The arms of a spraying drone are carbon tubes with a 32 mm bore, and two silicone power leads of about 5.5 mm and a 2.8 mm data cable leave each at its outer end for the motor's controller; two of the arms also hold a 1.8 mm aerial lead. This part must close that end against damp air and grip the leads, so that vibration doesn't pull on their solder joints; it must push in by hand without glue, and there are six arms on each of 10,000 machines a year.

To seal and hold without glue, the part must be larger than its bore and soft. I mould it in EPDM, which stands weather well, as a plain disc 8 mm thick and 32.8 mm across. In the 32 mm tube it is squeezed by 0.8 mm and stays by friction. The first 1.5 mm tapers down to 30.6 mm, so that it starts easily by hand.

Each lead has a hole of its own, a little smaller than the lead, so the rubber presses on it all round, shuts out damp air and holds it still. Two holes of 5 mm take the power leads, one of 2.4 mm the data cable and one of 1.5 mm the aerial lead, with at least 4 mm of rubber between them. The aerial's hole ends in a 1 mm skin that is pierced only on the two arms that have this lead. A single hole of 10.5 mm would be quicker to thread, but the power leads and the data cable fill only 54 mm² of its 87 mm². The squeeze in the tube narrows such a hole by about 0.8 mm, which still leaves some 20 mm² open, and the thin cables are hardly gripped. The price of separate holes is that each lead must be threaded alone, while its end is still bare.

The shape has no undercut and leaves a simple two-part press mould.

The model, in FreeCAD:

```python
"""Tube bung. Closes the tube's outer end and grips the wires"""

import FreeCAD as App
import Part
from FreeCAD import Vector

TUBE_BORE = 32
BUNG_LENGTH, BUNG_SKIN = 8, 1  # the skin shuts the aerial's hole until it is pierced
POWER_HOLE, DATA_HOLE, AERIAL_HOLE = 5, 2.4, 1.5  # each is smaller than its lead
HOLES_R = 6  # from the middle to each hole


def bore(points, d, depth):
    """A round hole up from each point, d across."""
    return [Part.makeCylinder(d / 2, depth, Vector(*point)) for point in points]


def turned(points):
    """(radius, height) points revolved about z."""
    corners = [Vector(r, 0, z) for r, z in points]
    face = Part.Face(Part.makePolygon(corners + corners[:1]))
    return face.revolve(Vector(0, 0, 0), Vector(0, 0, 1), 360)


piece = turned([(0, 0), (15.3, 0), (TUBE_BORE / 2 + 0.4, 1.5), (TUBE_BORE / 2 + 0.4, BUNG_LENGTH), (0, BUNG_LENGTH)])
holes = bore([(0, HOLES_R, 0), (0, -HOLES_R, 0)], POWER_HOLE, BUNG_LENGTH)
holes += bore([(-HOLES_R, 0, 0)], DATA_HOLE, BUNG_LENGTH)
holes += bore([(HOLES_R, 0, BUNG_SKIN)], AERIAL_HOLE, BUNG_LENGTH - BUNG_SKIN)

result = piece.cut(holes).removeSplitter()
Part.show(result)
```
